Design the lower housing of a 7.2 kg robotic mower, 30,000 a year: the base for all other parts, and half of an enclosure hosed to IPX5. With x forward from the drive axle and heights from the lawn, it takes two 42 mm gearmotors on the axle at height 105, their mounts bearing at y ±123 with screws at ±23 along x and ±16 in height, 4.5 N m each; a cutter cup 53 mm across at x −82, sliding on 8 mm rods at x −99, y ±36; a caster stem at x −253 in two 608 bearings with lower faces at heights 92 and 126; and a 71 × 97 × 24 mm battery from below at x 62. The upper housing closes at height 142 on a 4 mm foam cord, charging strips screw under the tail at height 112, and the roof of a blade guard, 94 mm in radius but cut off at x 1, lies below at height 74. Rubber bellows seal the gap round the cup, held by a ring with six screws 54 mm from the cup's axis; a cover with a gasket and six screws closes the battery's bay, and a rubber cap the top of the caster's boss. A 16 mm key switch and a 12 mm vent pass the floor at x 62, y 88 and −88. Inside, the housing carries the main board at height 117, two loop sensor boards at x 133 and −210, the caster's sensor board at height 154, and at x −130 the foot of the cam that sets the cutting height. The tail has a carrying handle.

So many seats at fixed places call for one moulding. ABS is tough enough and lies in shade; walls are 3.5 mm with 1 degree of draft.

The floor follows what lies below it. It is at 70 mm under the battery bay, at 77 over the guard, which leaves 3 mm, or 2 mm at the guard's front edge, where the floor steps down, and at 112 in the tail for the strips.

A slide on each side forms the motor's seat and its four screw holes. The screws lie 28 mm from the axis, so 4.5 N m puts 40 N on each. Ribs 2.2 mm thick stiffen the side walls.

The rim turns outward and holds a groove 4.6 wide and 5 deep for the cord. The 14 screw bosses stand outside that groove, so they need no seals.

The bearing seats and rod sockets have small crush ribs, which take up moulding scatter in a press fit. The battery bay is a box open below, with one 18 mm hole above for the battery's lead, so the battery can be changed with the chassis closed.

The part in CadQuery (millimetres):

```python
"""Tub."""

import math
import cadquery as cq

AXLE_Z = 105
GEAR_D = 42
MOUNT_Y = 123
MOUNT_HOLES = (23, 16)
WALL, DRAFT = 3.5, 1
CHASSIS = [(152, 58, 40), (128, 112, 30), (-150, 112, 45), (-215, 82, 45), (-306, 66, 25)]  # outer wall at the rim
RIM_Z = 142
RIM_W = 7
GROOVE_W = 4.6
GROOVE_DEPTH = 5
RIM_SCREWS, RIM_SCREW_OUT = [(-1, 0.75), (0, 0.5), (1, 0.25), (1, 0.62), (1, 0.9), (2, 0.5), (3, 0.7)], 9.5  # side of the outline, and how far along it
FLOOR_FRONT, FLOOR_MID, FLOOR_TAIL = 70, 77, 112
FLOOR = [(165, 96, 0), (120, FLOOR_FRONT, 26), (8, FLOOR_FRONT, 8), (1, FLOOR_MID, 8), (-160, FLOOR_MID, 10), (-180, FLOOR_TAIL, 10), (-320, FLOOR_TAIL, 0)]
HANDLE_X, HANDLE_HALF = -346, 50
BAY = (26, 98, 49, 98)  # battery bay: x from, x to, half width, ceiling
BATTERY_SOCKET = (84, -26)
COVER_SCREWS = [*((x, y) for x in (38, 86) for y in (-59, 59)), (BAY[0] - 10.5, 0), (BAY[1] + 10.5, 0)]
LOOM_X, LOOM_Y, LOOM_Z = (-55, -125), 96, 104  # forked ribs that hold the looms
BUTTRESS_X = (-105, -80, 45, 80)
KEY_AT, VENT_AT = (62, 88), (62, -88)
STRIP_X = -288
STRIP_Y = 46
STRIP_HOLES = [(13, 4.3), (4.5, 3.2)]
PILOT = 2.8
BOSS_D = 7.4
SMALL_PILOT, SMALL_BOSS_D = 2.3, 6  # for 2.9 screws
CRUSH = 0.2  # on the diameter, of the ribs in a moulded press seat
RING_GROOVE = (1.9, 1.15)
MAIN_AT = (68, 0)
MAIN_Z = 117
MAIN_HOLES = [(x, y) for x in (-37, 25) for y in (-44, 44)]
LOOP_ATS = [(133, 0), (-210, 0)]
LOOP_ZS = (98, 126)
LOOP_HOLES = [(0, -24), (0, 24)]
HALL_HOLES = [(-20, 0), (20, 0)]
CASTER_HALL_Z = 154
DISC_X = -82
CUT_HIGH = 60
CUT_LOW = 20
CUP_R = 26.4
CUP_ARM_Z = 155
WELL_R = 61
WELL_Z = 100
CLAMP_R = 54
ROD_D = 8
ROD_Z = WELL_Z + WALL
ROD_AT = (-17, 36)
KNOB_X = -130
CASTER_X = -253
STEM_BEARINGS = (92, 126)


def whole(half):
    """A left half, from the front back, with its mirror image."""
    return [*half, *((p[0], -p[1], *p[2:]) for p in reversed(half) if p[1])]


def oblong(x0, x1, half, r=0):
    return [(x1, half, r), (x0, half, r), (x0, -half, r), (x1, -half, r)]


def outline(corners, inset=0, z=0):
    """A polygon of corners (x, y, radius), rounded, and set in by inset."""
    points = [cq.Vector(x, y, z) for x, y, _ in corners]
    sense = math.copysign(1, sum(a.cross(b).z for a, b in zip(points, points[1:] + points[:1])))
    bends = []
    for k, point in enumerate(points):
        a, b = (point - points[k - 1]).normalized(), (points[(k + 1) % len(points)] - point).normalized()
        turn = math.atan2(a.cross(b).z, a.dot(b)) * sense
        inward = cq.Vector(0, 0, sense).cross(a + b).normalized()
        point = point + inward * (inset / math.cos(turn / 2))
        r = max(corners[k][2] - math.copysign(1, turn) * inset, 0.3) if corners[k][2] else 0
        reach, sag = r * abs(math.tan(turn / 2)), math.copysign(r / math.cos(turn / 2) - r, turn)
        bends.append([point - a * reach, point + inward * sag, point + b * reach] if r else [point])
    edges = []
    for bend, following in zip(bends, bends[1:] + bends[:1]):
        edges += [cq.Edge.makeThreePointArc(*bend)] if len(bend) > 1 else []
        edges.append(cq.Edge.makeLine(bend[-1], following[0]))
    return cq.Wire.assembleEdges(edges)


def flat(face):
    """A lofted face between two straight edges, as a true plane; any other face as it is."""
    if face.geomType() != "BSPLINE":
        return face
    low, high = sorted(face.Edges(), key=lambda e: e.Center().z)[::3]
    if low.geomType() == "CIRCLE":
        return face
    corners = [low.startPoint(), low.endPoint(), high.endPoint(), high.startPoint()]
    return cq.Face.makeFromWires(cq.Wire.makePolygon(corners, close=True))


def stack(corners, *levels):
    """A solid through the outline at levels of (z, inset)."""
    solid = cq.Solid.makeLoft([outline(corners, inset, z) for z, inset in levels], True)
    return cq.Workplane(obj=cq.Solid.makeSolid(cq.Shell.makeShell([flat(f) for f in solid.Faces()])))


def lean(height, draft=DRAFT):
    return abs(height) * math.tan(math.radians(draft))


def drafted(corners, z0, z1, inset=0, draft=DRAFT):
    """The outline at z0, narrowing toward z1."""
    return stack(corners, (z0, inset), (z1, inset + lean(z1 - z0, draft)))


def turned(*points):
    """A half section of points (r, z), revolved about z."""
    return cq.Workplane("XZ").polyline(points).close().revolve(360, (0, 0, 0), (0, 1, 0))


def placed(part, *places):
    """Copies of a part at points (x, y) or locations."""
    locations = [p if isinstance(p, cq.Location) else cq.Location(cq.Vector(*p)) for p in places]
    return cq.Workplane().newObject([s.moved(place) for place in locations for s in part.solids().vals()])


def polar(radius, count, start):
    angles = [math.radians(start + 360 * k / count) for k in range(count)]
    return [(radius * math.cos(a), radius * math.sin(a)) for a in angles]


def peg(d, z0, z1, draft=0.6):
    """A boss or a core pin, d across at z0 and narrowing toward z1."""
    return turned((0, z0), (d / 2, z0), (d / 2 - lean(z1 - z0, draft), z1), (0, z1))


def rod(d, z0, z1):
    return peg(d, z0, z1, 0)


def pilot_hole(z0, z1, d=PILOT):
    """The hole for a screw for plastics, with its lead-in at z0."""
    way = math.copysign(1, z1 - z0)
    return turned((0, z0), (d / 2 + 0.45, z0), (d / 2 + 0.05, z0 + way * 0.6), (d / 2 + 0.05 - lean(z1 - z0, 0.55), z1), (0, z1))


def crush_ribs(d, mouth, z1, count=8):
    """Ribs with a lead-in that make a press fit in a bore of diameter d."""
    one = turned((0, mouth), (0.25, mouth), (0.6, mouth + math.copysign(1.2, z1 - mouth)), (0.6, z1), (0, z1))
    return placed(one, *polar(d / 2 + 0.6 - CRUSH / 2, count, 180 / count))


def rib(x0, x1, t, z0, z1):
    """A rib along x, t thick at its root z0."""
    return drafted(oblong(x0, x1, t / 2), z0, z1, draft=0.6)


def across(profile, half=250, inset=0):
    """A side view of points (x, z, radius), drawn right across."""
    wire = outline([(*p, 0)[:3] for p in profile], inset, -half)
    solid = cq.Solid.extrudeLinear(wire, [], cq.Vector(0, 0, 2 * half))
    return cq.Workplane(obj=solid).rotate((0, 0, 0), (1, 0, 0), 90)


def above(line, top=300, **more):
    return across([*line, (line[-1][0], top), (line[0][0], top)], **more)


def both_sides(x, y):
    return [(x, -y), (x, y)]


def about(centre, offsets):
    return [(centre[0] + x, centre[1] + y) for x, y in offsets]


def rim_screws():
    corners, spots = whole(CHASSIS), []
    for k, part in RIM_SCREWS:
        a, b = (cq.Vector(*corners[i][:2]) for i in (k, k + 1))
        spot = a + (b - a) * part + (b - a).normalized().cross(cq.Vector(0, 0, 1)) * RIM_SCREW_OUT
        spots += both_sides(spot.x, spot.y)
    return spots


def ring(corners, z0, z1, outer, inner, draft=DRAFT):
    """A wall or a groove between two insets of an outline, narrowing toward z1."""
    return drafted(corners, z0, z1, outer, draft).cut(drafted(corners, z0, z1, inner, -draft))


def axle(side, y):
    """The place on the drive axle at y on the left (side 1) or the right, with z outward."""
    return cq.Location(cq.Vector(0, side * y, AXLE_Z), cq.Vector(1, 0, 0), -90 * side)


def upright(x, y, angle):
    """A place at (x, y), turned about z."""
    return cq.Location(cq.Vector(x, y, 0), cq.Vector(0, 0, 1), angle)


def mount_holes():
    return [(i * MOUNT_HOLES[0], j * MOUNT_HOLES[1]) for i in (-1, 1) for j in (-1, 1)]


def motor_bore():
    """The gearbox's way through the tub's wall, with the seat of its 42 x 2 O-ring."""
    r = GEAR_D / 2
    return turned((0, -17), (r + 0.2, -17), (r + 0.35, -2.7), (r + 1.65, -2.7), (r + 1.65, -0.5), (r + 2.1, 0), (0, 0))


def tub_body(inset):
    body = drafted(whole(CHASSIS), RIM_Z, 60, inset).intersect(above(FLOOR, inset=inset))
    floor = [f for f in body.faces().vals() if f.normalAt().z < -0.1]
    edges = [e for f in floor for e in f.Edges()]
    border = [e for e in edges if sum(e.isSame(other) for other in edges) == 1]
    return body.newObject(border).fillet(5 - inset)


def handle():
    rim = CHASSIS[-1][0] - RIM_W
    grip = oblong(HANDLE_X, rim + 30, HANDLE_HALF, 20)
    slot = oblong(HANDLE_X + 10, rim - 0.4, HANDLE_HALF - 12, 8)
    hollow = drafted(oblong(HANDLE_X + 2.5, rim - 1, HANDLE_HALF - 2.5), RIM_Z, RIM_Z - 11).intersect(drafted(grip, RIM_Z, RIM_Z - 11, 2.5))
    return (
        drafted(grip, RIM_Z, RIM_Z - 14)
        .cut(hollow)
        .union(drafted(slot, RIM_Z - 12, RIM_Z, -2.5))
        .cut(drafted(slot, RIM_Z - 14, RIM_Z))
        .cut(drafted(oblong(rim + 2.6, rim + 40, HANDLE_HALF - 2.7), RIM_Z - 15, RIM_Z - 6))
    )


def bearing_seat(z0, z1):
    """The seat of a ball bearing of 22 outside, open at z0, with its lead-in."""
    way = math.copysign(1, z1 - z0)
    land = z1 - way * 5.5
    return turned((0, z0), (11.6, z0), (11.5, land), (11.16, land + way * 0.5), (11.1, z1), (0, z1)).cut(crush_ribs(22, land + way * 0.7, z1))


def caster_hall_screws():
    return both_sides(CASTER_X, HALL_HOLES[1][0])


x0, x1, half, ceiling = BAY
bay, well_top = oblong(x0, x1, half, 3), WELL_Z + WALL
rods = about((DISC_X, 0), both_sides(*ROD_AT))
mounts = [axle(1, MOUNT_Y), axle(-1, MOUNT_Y)]

motor_boss = peg(GEAR_D + 8.6, -17, 0).union(placed(peg(BOSS_D + 0.6, -17, 0), *mount_holes()))
tub = (
    tub_body(0)
    .union(stack(whole(CHASSIS), (RIM_Z, -RIM_W), (RIM_Z - 7.5, 0.2 - RIM_W), (RIM_Z - 8, 1)))
    .union(handle())
    .union(placed(motor_boss, *mounts))
    .cut(tub_body(WALL))
    .union(placed(peg(BOSS_D + 0.3, RIM_Z, RIM_Z - 14).cut(pilot_hole(RIM_Z, RIM_Z - 11.5)), *rim_screws()))
    .cut(ring(whole(CHASSIS), RIM_Z, RIM_Z - GROOVE_DEPTH, -GROOVE_W, 0))
)

# saddles under the motors, and forks for the looms
fork = rib(-13.4, 13.4, 2, FLOOR_MID + 2, LOOM_Z + 6).cut(drafted(oblong(-6, 6, 3), LOOM_Z + 7, LOOM_Z - 3, draft=3))
for side in (-1, 1):
    tub = tub.union(placed(rib(-16, 16, 2, FLOOR_FRONT + 1, 95), (0, side * 72)).intersect(above(FLOOR, inset=1)))
    tub = tub.union(placed(fork, *(upright(x, side * LOOM_Y, 90) for x in LOOM_X)))
    for x in BUTTRESS_X:
        buttress = rib(-10, -2.6, 2.2, (FLOOR_FRONT if x > 0 else FLOOR_MID) + 2, RIM_Z - 10)
        tub = tub.union(placed(buttress, upright(x, side * CHASSIS[1][1], 90 * side)))
tub = (
    tub.cut(placed(rod(GEAR_D + 0.4, -80, 80), axle(1, 0)))
    .cut(placed(motor_bore(), *mounts))
    .cut(placed(placed(pilot_hole(0, -11.5), *mount_holes()), *mounts))
)

# the cutter's well
clamps = about((DISC_X, 0), polar(CLAMP_R, 6, 30))
tub = (
    tub.union(placed(peg(2 * (WELL_R + WALL), FLOOR_MID + 1, well_top, DRAFT), (DISC_X, 0)))
    .union(placed(peg(BOSS_D + 0.3, WELL_Z + 1, WELL_Z + 12), *clamps))
    .cut(placed(pilot_hole(WELL_Z, WELL_Z + 9.8), *clamps))
    .cut(placed(peg(2 * WELL_R, FLOOR_MID - 1, WELL_Z, DRAFT), (DISC_X, 0)))
    .cut(placed(peg(2 * CUP_R + 4, WELL_Z - 1, well_top + 1, DRAFT), (DISC_X, 0)))
)
low = CUP_ARM_Z - CUT_HIGH + CUT_LOW
rod_boss = turned((ROD_D / 2 + 0.08, ROD_Z), (ROD_D / 2 + 3, ROD_Z), (ROD_D / 2 + 2.8, low), (ROD_D / 2 + 0.7, low), (ROD_D / 2 + 0.19, low - 0.6))
spigot = turned((4.9, well_top), (7.1, well_top), (6.98, well_top + 10), (6.4, well_top + 11), (5.05, well_top + 11))
tub = (
    tub.union(placed(rod_boss, *rods))
    .union(placed(crush_ribs(ROD_D + CRUSH / 2, low - 1, ROD_Z, 6), *rods))  # half the usual crush, for so slim a boss
    .union(placed(spigot, (KNOB_X, 0)))  # the spigot in the cam's foot
)

# the battery's bay, open below
tub = (
    tub.union(drafted(bay, FLOOR_FRONT + 1, ceiling + WALL, -WALL - 0.5))
    .cut(drafted(bay, FLOOR_FRONT - 1, ceiling, -0.5))
    .cut(placed(peg(18, ceiling - 1, ceiling + 4), BATTERY_SOCKET))
    .union(placed(peg(BOSS_D + 0.3, FLOOR_FRONT + 1, FLOOR_FRONT + 12), *COVER_SCREWS))
    .cut(placed(pilot_hole(FLOOR_FRONT, FLOOR_FRONT + 9.6), *COVER_SCREWS))
)
main_boss = peg(SMALL_BOSS_D + 0.4, ceiling + 1, MAIN_Z).cut(pilot_hole(MAIN_Z, ceiling + WALL, SMALL_PILOT))
tub = tub.union(placed(main_boss, *about(MAIN_AT, MAIN_HOLES)))
for at, z in zip(LOOP_ATS, LOOP_ZS):
    loop_boss = peg(SMALL_BOSS_D + 0.6, z - 25, z).cut(pilot_hole(z, z - 12, SMALL_PILOT))
    for spot in about(at, LOOP_HOLES):
        tub = tub.union(placed(loop_boss, spot).intersect(above(FLOOR, inset=1)))

# the caster's boss
lower, upper = STEM_BEARINGS
caster_boss = turned((0, lower), (13.4, lower), (13.7, FLOOR_TAIL + 1), (13.4, upper + 7), (0, upper + 7))
hall_boss = peg(BOSS_D + 0.2, FLOOR_TAIL + 1, CASTER_HALL_Z).cut(pilot_hole(CASTER_HALL_Z, CASTER_HALL_Z - 10, SMALL_PILOT))
tub = (
    tub.union(placed(caster_boss, (CASTER_X, 0)))
    .union(placed(rib(12, 30, 2, FLOOR_TAIL + 2, upper), *(upright(CASTER_X, 0, angle) for angle in (45, 135, 225, 315))))
    .cut(placed(bearing_seat(lower, lower + 7), (CASTER_X, 0)))
    .cut(placed(bearing_seat(upper + 7, upper), (CASTER_X, 0)))
    .cut(placed(peg(19.6, upper, lower + 7), (CASTER_X, 0)))
    .union(placed(hall_boss, *caster_hall_screws()))
    .cut(placed(peg(4.2, FLOOR_TAIL, CASTER_HALL_Z - 13), *caster_hall_screws()))
)

strips = both_sides(STRIP_X, STRIP_Y)
tub = (
    tub.union(placed(peg(3, FLOOR_TAIL + 1, FLOOR_TAIL - 2), *both_sides(STRIP_X + STRIP_HOLES[0][0] - STRIP_HOLES[1][0], STRIP_Y)))  # pegs that keep the charging strips straight
    .cut(placed(rod(4.3, FLOOR_TAIL, FLOOR_TAIL + 4), *strips))
    .cut(placed(rod(4 + 2 * RING_GROOVE[0], FLOOR_TAIL, FLOOR_TAIL + RING_GROOVE[1]), *strips))
    .cut(placed(rod(16.3, FLOOR_FRONT - 1, FLOOR_FRONT + 4), KEY_AT))
    .cut(placed(rod(12.3, FLOOR_FRONT - 1, FLOOR_FRONT + 4), VENT_AT))
)

result = tub
```
